We need the rim for a toy monster truck's hollow rubber tyre. The same rim goes on all four corners.

Datum: the tyre's middle plane; outward is away from the truck.

1. The tyre's two beads are 47.1 mm across inside and 2.8 mm wide. They lie from 20.7 to 23.5 mm on each side. The sidewalls begin at 53.4 mm across. The beads must drive by their grip, without glue.
2. The axle ends in a hexagon of 7.05 mm across flats, from 16.5 to 9.5 mm inward, with a screw hole in its end for a 2.6 mm screw, 8 mm long.
3. In front, a steered hub 11.8 mm across ends 16.8 mm inward, and widens to 17 mm at 27 mm inward.
4. The tyre, 46 mm in radius, takes 20 N in any direction at the ground, and up to 0.081 N m of torque.
5. The outer face should look like a bead-lock wheel.

Volume: 240,000 a year.

Four visible wheels a truck call for a coloured moulding that needs no paint, so I use ABS.

The beads sit in grooves 48.2 mm across, which stretches them by 1.1 mm and gives the grip. A flange of 53 mm outside and a low lip inside keep each bead in place. Two slides form these grooves.

The barrel is 1.4 to 1.8 mm thick. A web of 1.5 mm joins it to the hub, 13 mm outward of the middle plane, so the inner side stays open for the steered hub. Six round windows lighten the web, and six ribs behind it stiffen it.

The hub reaches back to 16.2 mm inward. Its hexagonal well is 7.15 mm across flats and 6.7 mm deep. A floor of 1.7 mm takes the screw's head, at the bottom of a well from the outer face. A sideways 20 N gives 920 N mm, or 9 MPa in the hub.

Twelve small studs on the outer flange make the bead-lock look.

The part in OpenSCAD (millimetres):

```openscad
// Rim.

$fn = 180;

WALL = 1.5;
WHEEL_SCREW_D = 2.6;
TRACK = 159;
TYRE_W = 51;
BEAD_R = 24;
BEAD = [20.7, 23.5];
RIM_R = 26.5;
RIM_HALF = 25;
RIM_WEB = 13;
RIM_WINDOWS = 6;
RIM_BOLTS = 12;
HUB_D = 11;
HUB_END = -16.2;
HEX = 7;  // wheel hexagon
HEX_Y = [63, 70];
HUB_FLOOR = 1.7;

eps = 0.01;

floor_z = HEX_Y[1] - TRACK / 2;
inner = BEAD_R - 1.3;

function polar(r, angle) = [r * cos(angle), r * sin(angle)];

// A convex outline at z0, extruded to z1 with its sides leaning in.
// Its root reaches eps behind z0.
module drafted(z0, z1, draft) {
    back = z1 > z0 ? -eps : eps;
    hull() {
        translate([0, 0, min(z0, z0 + back)])
            linear_extrude(eps) children();
        translate([0, 0, min(z1, z1 + back)])
            linear_extrude(eps)
                offset(delta = -abs(z1 - z0) * tan(draft)) children();
    }
}

// A round peg, d across at z0 and drafted toward z1.
// Its root reaches eps behind z0.
module peg(d, z0, z1, draft = 0) {
    h = abs(z1 - z0);
    tip = d / 2 - h * tan(draft);
    translate([0, 0, z0])
        mirror([0, 0, z1 < z0 ? 1 : 0])
            rotate_extrude()
                polygon([[0, -eps], [d / 2, -eps], [d / 2, 0], [tip, h], [0, h]]);
}

// A solid of revolution about z, from [radius, place] along its outside.
module turned(profile) {
    rotate_extrude()
        polygon(concat(
            [[0, profile[0][1]]],
            profile,
            [[0, profile[len(profile) - 1][1]]]
        ));
}

module hexagon(flats) {
    circle(r = flats / sqrt(3), $fn = 6);
}

module barrel() {
    lip = [
        [BEAD_R, BEAD[0] - 2.4],
        [BEAD_R + 1.4, BEAD[0] - 1.4],
        [BEAD_R + 1.4, BEAD[0] - 0.3],
        [BEAD_R + 0.1, BEAD[0] - 0.1],
        [BEAD_R + 0.1, BEAD[1]],
        [RIM_R, BEAD[1] + 0.2],
        [RIM_R, RIM_HALF]
    ];
    difference() {
        turned(concat(
            [for (i = [len(lip) - 1 : -1 : 0]) [lip[i][0], -lip[i][1]]],
            lip
        ));
        peg(2 * inner, -RIM_HALF, RIM_WEB, 0.7);
        turned([
            [inner - 2.5, RIM_WEB + WALL],
            [inner - 0.3, RIM_WEB + 4],
            [inner, RIM_HALF],
            [inner, RIM_HALF + eps]
        ]);
    }
}

module spoke() {
    drafted(RIM_WEB, -2, 0.6)
        translate([HUB_D / 2 - 0.6, -0.7])
            square([inner + 0.3 - (HUB_D / 2 - 0.6), 1.4]);
}

module rim() {
    difference() {
        union() {
            barrel();
            peg(HUB_D + 0.8, RIM_WEB, HUB_END, 0.7);
            peg(HUB_D + 0.8, RIM_WEB + WALL, RIM_WEB + 6, 4);
            for (k = [0 : RIM_WINDOWS - 1])
                rotate([0, 0, 360 * k / RIM_WINDOWS]) spoke();
            // mock bead-lock bolts
            for (k = [0 : RIM_BOLTS - 1])
                translate(polar(RIM_R - 1.9, 360 * k / RIM_BOLTS))
                    peg(2.2, RIM_HALF, TYRE_W / 2, 8, $fn = 48);
        }
        for (k = [0 : RIM_WINDOWS - 1])
            translate(polar(14, 360 * (k + 0.5) / RIM_WINDOWS))
                peg(8.5, RIM_WEB - 1, RIM_WEB + 2);
        drafted(HUB_END, floor_z, 0.6) hexagon(HEX + 0.15);
        peg(8.6, RIM_WEB + 6, floor_z + HUB_FLOOR, 0.7);
        peg(WHEEL_SCREW_D + 0.3, floor_z, floor_z + HUB_FLOOR + eps);
    }
}

rim();
```
